A 3.3 kg aircraft is carried by one hand on a grip that reaches back from its head, and the grip must take 100 N upward, 62 mm behind the head's rear face. Measured from the edge where that face meets the flat top, there are M4 inserts in the rear face 7 and 23 mm down and M3 inserts in the top 15 and 29 mm forward, all on the centreline; screw heads on a lid 54 mm below the top limit the room for fingers, and a cap with a 28.5 mm round plug, held by a 2.9 mm tapping screw from each side 4 mm from its flange, closes the free end. It lives outdoors in rain, and 100 are needed a year.

The load bends the grip by 6.2 N m at the head. A round tube suits both the hand and the cap, so I take 32 mm outside with a 1.6 mm wall, sintered in PA12. Its section modulus is 1,106 mm³. Just behind the 4 mm end wall the stress is 100 x 58 / 1,106 = 5 MPa, far below the nylon's strength.

Two M4 screws go through the end wall and are driven down the open tube before the cap goes on. If the joint pivots at its top edge, the lower one carries at most about 270 N. A 3 mm tab runs forward over the head to the two M3 inserts, with countersunk holes.

Round holes through the sides save weight at mid-height, where bending stress is least. Two slots underneath let rain out. About 23 mm remains for the fingers, which is tight with gloves.

The part in CadQuery (millimetres):

```python
"""Handle. y points back along the grip and z up; the head's rear face lies at y = -47 and its flat top at z = 317."""

import cadquery as cq

NAPE_Y = -48
CROWN_Z = 316
BAND_RISE = 1
HANDLE_D, HANDLE_WALL, HANDLE_Z, HANDLE_END = 32, 1.6, 302, 75
HANDLE_ROOT, HANDLE_TOP = NAPE_Y + BAND_RISE, CROWN_Z + BAND_RISE
HANDLE_HOLES, HANDLE_PITCH, HANDLE_CAP_SCREW = 55, 21, 71
TAB_HALF, TAB_END, TAB_T, TAB_SCREWS = 7, -98, 3, (-62, -76)
HANDLE_BOLTS = [(0, 294), (0, 310)]


def rounds_x(d, centres):
    """Holes of one diameter across the handle."""
    return cq.Workplane("YZ").pushPoints(centres).circle(d / 2).extrude(HANDLE_D, both=True)


top = HANDLE_TOP
grip = (
    cq.Workplane("XZ", origin=(0, HANDLE_ROOT, HANDLE_Z))
    .circle(HANDLE_D / 2)
    .extrude(-(HANDLE_END - HANDLE_ROOT))
)
tab = (
    cq.Workplane("YZ")
    .polyline([
        (TAB_END, top),
        (HANDLE_ROOT, top),
        (HANDLE_ROOT, top - 3),
        (-20, top - 3),
        (-20, top - 1),
        (-38, top + TAB_T),
        (TAB_END + 2, top + TAB_T),
        (TAB_END, top + 1),
    ])
    .close()
    .extrude(TAB_HALF, both=True)
)
bore = (
    cq.Workplane("XZ", origin=(0, HANDLE_ROOT + 4, HANDLE_Z))
    .circle(HANDLE_D / 2 - HANDLE_WALL)
    .extrude(-(HANDLE_END - HANDLE_ROOT - 4))
)
slots = (
    cq.Workplane("XY", origin=(0, 0, HANDLE_Z))
    .pushPoints([(0, y) for y in (28, -10)])
    .slot2D(30, 8, 90)
    .extrude(-HANDLE_D)
)
bolts = (
    cq.Workplane("XZ", origin=(0, HANDLE_ROOT, 0))
    .pushPoints(HANDLE_BOLTS)
    .circle(4.5 / 2)
    .extrude(-4)
)

handle = (
    grip.union(tab)
    .cut(bore)
    .cut(rounds_x(10, [(HANDLE_HOLES - k * HANDLE_PITCH, HANDLE_Z) for k in range(5)]))
    .cut(rounds_x(5, [(HANDLE_HOLES - (k + 0.5) * HANDLE_PITCH, HANDLE_Z) for k in range(4)]))
    .cut(slots)
    .cut(rounds_x(3.1, [(HANDLE_CAP_SCREW, HANDLE_Z)]))
    .cut(bolts)
    .copyWorkplane(cq.Workplane("XY", origin=(0, 0, top + TAB_T)))
    .pushPoints([(0, y) for y in TAB_SCREWS])
    .cskHole(3.4, 6.72, 90, depth=TAB_T)
)

result = handle
```
